On a vertical lift rod, an arm swings to and fro to place bottle closures. This part holds the arm up and anchors the air cylinder that swings it.

- Rod: 30 mm, plain, rising and falling 32 mm about 47 times a minute, twice each time.
- Datum: the rod's axis and the face on which the arm's 56 mm hub turns.
- Cylinder pivot: an 8 mm stud, pressed 12 mm deep, at x = 160, y = -33.8 mm. The cylinder's line lies 24.5 mm above the datum face and pushes or pulls along x with up to 100 N.
- Room: with the rod down, a fixed guide ends 23 mm below the datum face. Toward -x, 40.5 mm from the axis, the curved guide round the bottle wheel then reaches up to 8 mm below that face.
- The angle on the rod must be adjustable.
- Make 40 a year.

The room below sets the thickness. Plate of 16 mm leaves 7 mm over the fixed guide at the bottom of the stroke, and still takes the stud's 12 mm. There the plate dips beside the bottle wheel's guide, so the clamp ends 35 mm from the axis and passes it by 5.5 mm.

I mill it from 6061, since it rides on a rod that reverses several times a second. A 5 mm slit and one M6 screw clamp it anywhere on the plain rod. The cylinder's line passes 33.8 mm from the axis, so the clamp must hold 100 x 0.0338 = 3.4 N m. A screw tension of 5 kN gives about 2 x 0.15 x 5,000 x 0.015 = 22 N m.

The tail tapers from the 50 mm clamp to the stud. The cylinder acts 32.5 mm above the plate's middle, which bends the tail with 3.3 N m. Across the stud hole, where about 20 mm of width is left, that is 4 MPa.

CAD program (FreeCAD, mm):

```python
"""Swing collar, from its underside up. The brief's datum face, on which the hub turns, is at z = 16."""

import FreeCAD as App
import Part
from FreeCAD import Vector
from math import cos, radians, sin, tan

CLEAR = {4: 4.5, 5: 5.5, 6: 6.6, 8: 9, 10: 11, 12: 13.5}
ROD_D = 30
ARM_T, CLAMP_W, CLAMP_L, CLAMP_BOLT, SLIT = 16, 50, 35, 24, 5
SWING = 48
SWING_R = 37
SWING_TAIL = 160
Y = Vector(0, 1, 0)
Z = Vector(0, 0, 1)


def polar(r, angle, centre=(0, 0)):
    return (centre[0] + r * cos(radians(angle)), centre[1] + r * sin(radians(angle)))


CRANK = polar(SWING_R, -SWING / 2)


def block(x0, x1, y0, y1, z0, z1):
    return Part.makeBox(x1 - x0, y1 - y0, z1 - z0, Vector(x0, y0, z0))


def holes(d, points, way, depth):
    """The 6 mm hole is tapped M6. The 8 mm hole is plain, reamed for the pressed stud."""
    return [Part.makeCylinder(d / 2, depth, Vector(*p), way) for p in points]


def split_clamp(body, t):
    """The bore on a lift rod, slit toward -x and drawn shut by an M6 screw."""
    tools = holes(ROD_D, [(0, 0, 0)], Z, t)
    tools.append(block(-CLAMP_L, 0, -SLIT / 2, SLIT / 2, 0, t))
    tools += holes(CLEAR[6], [(-CLAMP_BOLT, -CLAMP_W / 2, t / 2)], Y, CLAMP_W / 2)
    tools += holes(6, [(-CLAMP_BOLT, 0, t / 2)], Y, CLAMP_W / 2)
    for tool in tools:
        body = body.cut(tool)
    return body


def outline(points, r):
    """A closed face through the points, its corners rounded to r."""
    corners = [Vector(x, y, 0) for x, y in points]
    arcs = []
    for i, p in enumerate(corners):
        a = (corners[i - 1] - p).normalize()
        b = (corners[(i + 1) % len(corners)] - p).normalize()
        half = a.getAngle(b) / 2
        reach = r / tan(half)
        middle = p + (a + b).normalize() * (r / sin(half) - r)
        arcs.append((p + a * reach, middle, p + b * reach))
    edges = []
    for i, (start, middle, end) in enumerate(arcs):
        edges.append(Part.Arc(start, middle, end).toShape())
        edges.append(Part.LineSegment(end, arcs[(i + 1) % len(arcs)][0]).toShape())
    return Part.Face(Part.Wire(edges))


def clamp_outline(*rest):
    return outline([(-CLAMP_L, CLAMP_W / 2), (-CLAMP_L, -CLAMP_W / 2), *rest], 5)


part = clamp_outline(
    (20, -CLAMP_W / 2),
    (SWING_TAIL - 12, -CRANK[0] - 12),
    (SWING_TAIL + 12, -CRANK[0] - 12),
    (SWING_TAIL + 12, 12 - CRANK[0]),
    (25, CLAMP_W / 2),
).extrude(Z * ARM_T)
part = split_clamp(part, ARM_T)
part = part.cut(holes(8, [(SWING_TAIL, -CRANK[0], 0)], Z, ARM_T)[0])

result = part.removeSplitter()
Part.show(result)
```
